Design the tyre for a palm-sized robot car that runs on tables, floors and printed mats. It sits on a plastic rim 36 mm in diameter and 10.5 mm wide. The rim has a ridge round it, 0.8 mm high, 3.2 mm wide at the foot and 2.4 mm at the crest, with its middle 5 mm from the rim's inner edge. The axle should stand about 22 mm above the floor, and the chassis leaves a radius of 24 mm free.

Each tyre normally carries under 1 N and should grip well enough to use it; a child leaning on the car raises that to 43 N. It must stay on without glue, yet come off by hand. The yearly need is 100,000.

Grip with so little weight calls for a soft, high-friction material, so I choose natural rubber, pressed in a mould that parts on the middle of the tread. Rubber strips off undercuts, which allows both the inner channel and the grooves without moving steel.

The bore is moulded at 35.1 mm, 0.9 mm under the rim, and the stretch holds the tyre. A channel matching the ridge keeps it from creeping sideways. The outside is moulded at 43 mm and grows by about 0.7 mm on fitting, which puts the axle near 21.9 mm and keeps the tread clear of the chassis.

At 8.6 mm wide, the tyre leaves some rim showing on both sides. The tread is crowned by 0.2 mm. It has two staggered rows of 32 slanted blocks, with a zigzag groove between them. The grooves are 0.8 mm wide and 0.7 mm deep at the middle of the tread, which leaves about 2.4 mm of rubber over the ridge. The slanted ones have flat floors, so they are only about 0.45 mm deep near the tread's edges.

The part in FreeCAD (millimetres):

```python
"""Tyre, as moulded. The axle is the z axis; z = 0 is the middle of the tread and of the channel, 5 mm from the rim's inner edge."""

import FreeCAD as App
import Part
from FreeCAD import Vector
from math import asin, cos, hypot, pi, radians, sin

TYRE_D, TYRE_W, TYRE_CROWN, TYRE_EDGE = 43, 8.6, 0.2, 0.5
TREAD_BLOCKS, TREAD_SLANT, TREAD_ZIGZAG, GROOVE_W, GROOVE_DEPTH = 32, 27, 9, 0.8, 0.7
HUB_D = 36
RIDGE_H, RIDGE_W = 0.8, 2.4  # keeps the tyre on
TYRE_STRETCH = 0.9  # the bore is drawn as moulded, this much under the rim; the tread grows by 0.7 on fitting, which is left out

r, seat, half, pitch = TYRE_D / 2, (HUB_D - TYRE_STRETCH) / 2, TYRE_W / 2, 360 / TREAD_BLOCKS
O, X, Z = Vector(0, 0, 0), Vector(1, 0, 0), Vector(0, 0, 1)

# The crown's arc, and the rounded edges tangent to it and to the sides
crown_r = (half**2 + TYRE_CROWN**2) / (2 * TYRE_CROWN)
crown_x = r - crown_r
edge_z = half - TYRE_EDGE
angle = asin(edge_z / (crown_r - TYRE_EDGE))
edge_x = crown_x + (crown_r - TYRE_EDGE) * cos(angle)
end_x, end_z = crown_x + crown_r * cos(angle), crown_r * sin(angle)
middle = (angle + pi / 2) / 2
mid_x, mid_z = edge_x + TYRE_EDGE * cos(middle), edge_z + TYRE_EDGE * sin(middle)

outline = Part.makePolygon([Vector(x, 0, z) for x, z in (
    (edge_x, half), (seat, half), (seat, RIDGE_W / 2 + RIDGE_H / 2), (seat + RIDGE_H, RIDGE_W / 2), (seat + RIDGE_H, -RIDGE_W / 2),
    (seat, -RIDGE_W / 2 - RIDGE_H / 2), (seat, -half), (edge_x, -half))])
arcs = [
    Part.Arc(Vector(edge_x, 0, -half), Vector(mid_x, 0, -mid_z), Vector(end_x, 0, -end_z)).toShape(),
    Part.Arc(Vector(end_x, 0, -end_z), Vector(r, 0, 0), Vector(end_x, 0, end_z)).toShape(),
    Part.Arc(Vector(end_x, 0, end_z), Vector(mid_x, 0, mid_z), Vector(edge_x, 0, half)).toShape(),
]
section = Part.Face(Part.Wire(outline.Edges + arcs))
tyre = section.revolve(O, Z, 360)

# Two staggered rows of slanted grooves, and the zigzag groove between them
floor = r - GROOVE_DEPTH
grooves = []
for side, start in ((1, 0), (-1, pitch / 2)):
    groove = Part.makeBox(2 * GROOVE_DEPTH, TYRE_W * 0.7, GROOVE_W, Vector(floor, 0, -GROOVE_W / 2))
    groove = groove.rotated(O, X, side * (90 + TREAD_SLANT))
    grooves += [groove.rotated(O, Z, start + i * pitch) for i in range(TREAD_BLOCKS)]
tyre = tyre.cut(grooves).removeSplitter()

length = radians(pitch) * r * 1.05
groove = Part.makeBox(2 * GROOVE_DEPTH, length, GROOVE_W, Vector(floor, -length / 2, -GROOVE_W / 2))
groove = groove.rotated(O, X, TREAD_ZIGZAG)
tyre = tyre.cut([groove.rotated(O, Z, pitch / 4 + i * pitch) for i in range(TREAD_BLOCKS)]).removeSplitter()

result = tyre
Part.show(result)
```
